- Turns the pull of a watch's crown into the change from winding to setting, and keeps the stem in.
- Datum: its pivot, x outward along the stem; heights from the dial's back face.
- Pivot screw: thread 0.6 × 0.15 mm, from above. Plate ceiling at 1.80 mm.
- Stem: axis at y = −1.8, height 2.1; 1.16 mm thick, with a groove 0.7 wide and 0.6 across its floor, centred at x = 0.7. It moves out 0.5 mm.
- Plate walls at x = 0.4 and 1.5 beside the groove can take the crown's tug.
- Yoke, heights 0.98 to 1.33: its flank at x = −2.45 must be pushed 0.33 mm towards −x near y = 1.3.
- Jumper, heights 1.05 to 1.35: its nose points at the pivot from 32°, 1.65 mm away, and should hold both places.
- Two turns back of the screw must free the stem, without losing yoke or jumper.
- 10,000 a year.

Three arms on one hub do the work. The first ends in a round finger, 0.6 mm across, in the stem's groove. At 1.9 mm from the pivot line, the 0.5 mm pull swings the lever about 16°. The finger then meets the plate's wall at either end, so a hard tug goes into the plate and not through the arm.

The second arm reaches to (−2.0, 1.95) and tips the yoke. Crown in, it stands 0.15 mm off, so the yoke is free to follow its spring. The third is a pointed beak that lies 8° to one side of the jumper's nose, and after the swing 8° to the other.

Thickness comes from taking the stem out. Two turns drop the lever 0.3 mm, which clears the stem by 0.04 mm. At 0.75 mm thick it still covers the full height of yoke and jumper.

This shape is moulded in 420 steel, tapped and hardened.

The model, in FreeCAD:

```python
"""Setting lever. The origin is its pivot; z = 0 is its underside, 1.03 mm above the dial's back face."""

import FreeCAD as App
import Part
from FreeCAD import Vector
from math import cos, radians, sin


def polar(r, angle, about=(0, 0)):
    return about[0] + r * cos(radians(angle)), about[1] + r * sin(radians(angle))


SMALL_SCREW = dict(d=0.6, length=1.6, head=1.1, high=0.3)  # NIHS S 0.6 x 0.15
SETTING_LEVER_T = 0.75
CENTRE = (0, 0)
LEVER = (10.5, 1.8)
JUMPER_WAY = 32
GROOVE_X = 11.2
LEVER_SWING = 16


def link(width, p, q):
    """A round-ended bar from place to place."""
    start, end = Vector(*p), Vector(*q)
    along = (end - start).normalize() * (width / 2)
    side = Vector(-along.y, along.x, 0)
    curves = [
        Part.LineSegment(start - side, end - side),
        Part.Arc(end - side, end + along, end + side),
        Part.LineSegment(end + side, start + side),
        Part.Arc(start + side, start - along, start - side),
    ]
    wire = Part.Wire([curve.toShape() for curve in curves])
    return Part.Face(wire).extrude(Vector(0, 0, SETTING_LEVER_T))


def outline(*corners):
    """A polygon."""
    points = [Vector(*corner) for corner in corners]
    wire = Part.makePolygon(points + points[:1])
    return Part.Face(wire).extrude(Vector(0, 0, SETTING_LEVER_T))


finger, beak = (GROOVE_X - LEVER[0], -1.9), JUMPER_WAY - LEVER_SWING / 2

beak_arm = outline(
    CENTRE, (0.75, -0.9), polar(0.7, beak - 50), polar(2.2, beak), polar(0.7, beak + 90)
)
tip = max(beak_arm.Edges, key=lambda edge: edge.CenterOfMass.x)
beak_arm = beak_arm.makeFillet(0.1, [tip])

lever = Part.makeCylinder(0.75, SETTING_LEVER_T).multiFuse([
    # tips the yoke
    link(0.6, CENTRE, (-0.6, 1.5)),
    link(0.6, (-0.6, 1.5), (-2.0, 1.95)),
    link(0.42, finger, polar(1.9, 90 - LEVER_SWING / 2, finger)),
    # lies in the stem's groove
    Part.makeCylinder(0.3, SETTING_LEVER_T, Vector(*finger)),
    outline(CENTRE, (0.75, -1.2), (0.9, 0)),
    beak_arm,
]).removeSplitter()
lever = lever.cut(Part.makeCylinder(SMALL_SCREW["d"] / 2, SETTING_LEVER_T))

result = lever.removeSplitter()
Part.show(result)
```
